Behind the wing, a drone's tapering body has a large opening in its back, which takes away everything above a line from (y, z) = (-442, 216) to (-132, 264) mm, and this part must edge it. The 1 mm skins are bonded to it, and a flush 1 mm panel is held by six 2.2 mm thread-forming screws, three a side, at (-146, 270), (-287, 247) and (-426, 225). Electronics must still lift out: a box 44 mm wide between y = -244 and -160, and one 26 mm wide at the rear end. A tail-first landing pushes up with about 75 N at y = -800, which compresses the opening's long edges; yearly need, 120.

At the middle of the opening the landing bends the body with 75 × 0.51 = 38 N m, and a thin free edge would buckle first. So the frame is more than a ledge. A 1 mm lining laps the skins by 5 mm and the panel by 4. From each long edge a web, 2 mm thick, reaches inward and holds that edge straight.

The webs leave 28 mm clear at the rear and 100 at the front. At y = -244 that makes 74 mm, so both boxes pass. Six bosses, 9 mm across with 1.7 mm pilot holes, stand square to the skin under the screws.

Curved lining, webs and bosses in one piece mean sintering, in PA12, laid level in the printer. I estimate that the body holds 78 N with the panel on. The margin is slim and has to be tested.

The model, in CadQuery:

```python
"""Rear frame. Two webs keep the long edges of the opening from buckling when the drone lands tail first.

It is built at the brief's y and z, then turned by 9 degrees about the x axis, to lie level in the printer."""

import math
import cadquery as cq

TAIL_END = -818
HULL = [
    (TAIL_END, 20, 166, 206, 186, 2, 2, 0),
    (-780, 21.5, 166, 206.5, 186, 2, 2.1, 0),
    (-720, 23.5, 166, 207.5, 186, 2, 2.2, 0),
    (-620, 28, 166, 212, 186, 2.1, 2.4, 0),
    (-500, 36, 166, 222.5, 187, 2.2, 2.7, 0),
    (-380, 48, 165.5, 242.5, 188, 2.3, 3, 0),
    (-260, 64.5, 165, 271, 189, 2.4, 3.3, 0),
    (-140, 83, 165, 302, 191, 2.4, 3.7, 0),
    (-40, 95, 165, 323, 192, 2.4, 4, 0),
    (50, 101, 166, 331, 193, 2.4, 4, 0),
    (135, 101, 168, 326, 194, 2.4, 3.8, 0),
    (175, 99, 169.5, 319.5, 194, 2.4, 3.6, 9),
    (230, 93.5, 171.5, 307, 194, 2.3, 3.2, 10),
    (310, 78, 175, 281, 194, 2.3, 2.7, 7),
    (380, 56, 179, 252.5, 195, 2.1, 2.3, 3),
    (430, 33, 183, 227.5, 195, 2, 2.1, 1),
    (460, 16, 187, 210, 195, 2, 2, 0),
    (472, 8, 190, 201.5, 195, 2, 2, 0),
    (477, 2.5, 193, 197, 195, 2, 2, 0),
]
DRAFT = math.tan(math.radians(1.2))  # back and belly fall away from the seam between the shells
CHINE_FLARE = 0.04  # share of the width by which the chine stands out from the domed back
SHELL_T = 1
GLUE = 0.15
BOND = SHELL_T + GLUE  # depth of the covers' ledges, and of the face of all that is bonded inside the shells, with an adhesive that fills 0.5
LEDGE = BOND + SHELL_T
REAR_LEDGE = 4
FRAME_LAP = 5
REAR_PANEL = [(-442, 216), (-132, 264), (-132, 350), (-442, 350)]
FRAME_WEB_T, FRAME_CLEAR = 2, (28, 100)  # the rear frame's webs, and the width between them at the panel's rear and front
REAR_SCREWS = [(-146, 270), (-287, 247), (-426, 225)]
PILOT_D = 1.7
FAR = 1500


def running_sum(steps):
    """The distance from the start to each end of a row of steps."""
    out = [0]
    for step in steps:
        out.append(out[-1] + step)
    return out


def count_up_to(values, limit):
    """How many of the values do not exceed the limit."""
    return sum(value <= limit for value in values)


def fair(rows, count, spread=4):
    """Rows at even steps, on curves that pass through the given ones and never overshoot them."""
    steps = [math.hypot(b[0] - a[0], max(abs(v - u) for u, v in zip(a[1:spread], b[1:spread]))) for a, b in zip(rows, rows[1:])]
    rates = [[(v - u) / h for u, v in zip(a, b)] for a, b, h in zip(rows, rows[1:], steps)]
    slopes = [rates[0], *([2 * p * q / (p + q) if p * q > 0 else 0 for p, q in zip(a, b)] for a, b in zip(rates, rates[1:])), rates[-1]]
    starts, out = running_sum(steps), []
    for i in range(count):
        s = i * starts[-1] / (count - 1)
        k = min(count_up_to(starts, s) - 1, len(steps) - 1)
        t, h = (s - starts[k]) / steps[k], steps[k]
        out.append(tuple((1 + 2 * t) * (1 - t) ** 2 * a + t * (1 - t) ** 2 * h * p + t * t * (3 - 2 * t) * b + t * t * (t - 1) * h * q
                         for a, b, p, q in zip(rows[k], rows[k + 1], slopes[k], slopes[k + 1])))
    return out


def row_at(rows, station):
    """The row at any station, on the straight line between its neighbours."""
    k = min(max(count_up_to([row[0] for row in rows], station), 1), len(rows) - 1)
    t = (station - rows[k - 1][0]) / (rows[k][0] - rows[k - 1][0])
    return tuple(a + (b - a) * t for a, b in zip(rows[k - 1], rows[k]))


def inset_rows(rows, wall):
    """The rows of a rounded body, moved in by a wall that is measured square to its skin."""
    out = []
    for k, row in enumerate(rows):
        a, b = rows[max(k - 1, 0)], rows[min(k + 1, len(rows) - 1)]
        width, low, high = (wall * math.hypot(1, (b[i] - a[i]) / (b[0] - a[0])) for i in (1, 2, 3))
        out.append((row[0], row[1] - width, row[2] + low, row[3] - high, *row[4:]))
    return [row for row in out if min(row[1], row[4] - row[2], row[3] - row[4]) > 1]


def half_section(row, count):
    """Points (x, z) at even steps down the right side of a rounded body, from its back to its belly."""
    _, half, low, high, mid, n_above, n_below, *swell = row
    fine, lean = [], half * DRAFT * len(swell)
    for k in range(401):
        across, up = math.sin(k * math.pi / 400), math.cos(k * math.pi / 400)
        n = n_above if up > 0 else n_below
        x, h = abs(across) ** (2 / n), abs(up) ** (2 / n)
        if up > 0:
            flare = CHINE_FLARE * min((half - 19) / 30, 1) if swell and half > 19 else 0
            fine.append((half * x * (1 - flare + flare * math.exp(-(h / 0.22) ** 2)), mid + (high - mid - lean * x) * h))
        else:
            fine.append((half * x, mid - (mid - low - lean * x) * h - sum(swell) * max(1 - (x / 0.85) ** 2, 0) ** 2))
    run = running_sum(map(math.dist, fine, fine[1:]))
    spots = [(count_up_to(run, s := run[-1] * k / count) - 1, s) for k in range(1, count)]
    inner = [tuple(a + (b - a) * (s - run[i]) / (run[i + 1] - run[i]) for a, b in zip(fine[i], fine[i + 1])) for i, s in spots]
    return [(0, fine[0][1]), *inner, (0, fine[-1][1])]


def rounded_body(rows, count):
    """A smooth solid along y through the rows, the same left and right."""
    wires = []
    for row in rows:
        points = half_section(row, count)
        step, lean = math.dist(points[0], points[1]), DRAFT * (len(row) > 7)
        wires.append(cq.Wire.assembleEdges([
            cq.Edge.makeSpline(
                [cq.Vector(side * x, row[0], z) for x, z in points],
                tangents=[cq.Vector(side, 0, -lean) * step, cq.Vector(-side, 0, -lean) * step],
                parameters=list(range(count + 1)),
                scale=False,
            )
            for side in (1, -1)
        ]))
    return cq.Workplane(obj=cq.Solid.makeLoft(wires))


def hull(depth=0.0):
    """The fuselage's body, or all that lies deeper than depth under its skin."""
    rows = [*fair(HULL, 56)[:-1], row_at(fair(HULL, 300), HULL[-1][0] - max(depth, 2 * depth - SHELL_T))]
    return rounded_body(inset_rows(rows, depth), 18)


def peg(at, d, z0, z1):
    """A cylinder on the z axis of a plane."""
    return cq.Workplane(at).workplane(offset=z0).circle(d / 2).extrude(z1 - z0)


def rear_prism(grow):
    """The rear cover's outline with round corners, grown all round and drawn out across the hull."""
    return (
        cq.Workplane("YZ", origin=(-130, 0, 0))
        .polyline(REAR_PANEL)
        .close()
        .offset2D(grow, "intersection")
        .extrude(260)
        .edges("|X")
        .fillet(13 + grow)
    )


def on_skin(body, outside, way):
    """The plane that touches a body where a ray from outside meets it; its z points out and its x aft."""
    solid, start, way = body.val(), cq.Vector(*outside), cq.Vector(*way)
    point = cq.Edge.makeLine(start, start + way * FAR).intersect(solid).Edges()[0].startPoint()
    normal = solid.facesIntersectedByLine(start, way)[0].normalAt(point)
    normal = normal if normal.dot(way) < 0 else normal * -1
    return cq.Plane(point, cq.Vector(0, -1, 0) + normal * normal.y, normal)


REAR_FRAME_TILT = -9

skin = hull()
rear_screws = [on_skin(skin, (side * 200, y, z), (-side, 0, 0)) for side in (1, -1) for y, z in REAR_SCREWS]

right = [(width / 2, y) for width, (y, _) in zip(FRAME_CLEAR, REAR_PANEL)]
clear = cq.Workplane("XY").polyline([*right, *((-x, y) for x, y in reversed(right))]).close().extrude(FAR)
webs = rear_prism(FRAME_WEB_T - REAR_LEDGE).cut(clear)

frame = rear_prism(FRAME_LAP).cut(rear_prism(-REAR_LEDGE)).cut(hull(LEDGE).cut(webs))
for at in rear_screws:
    frame = frame.union(peg(at, 9, -7.5, 0))
frame = frame.intersect(hull(BOND))
for at in rear_screws:
    frame = frame.cut(peg(at, PILOT_D, -12, 0))

result = frame.rotate((0, 0, 0), (1, 0, 0), REAR_FRAME_TILT)
```
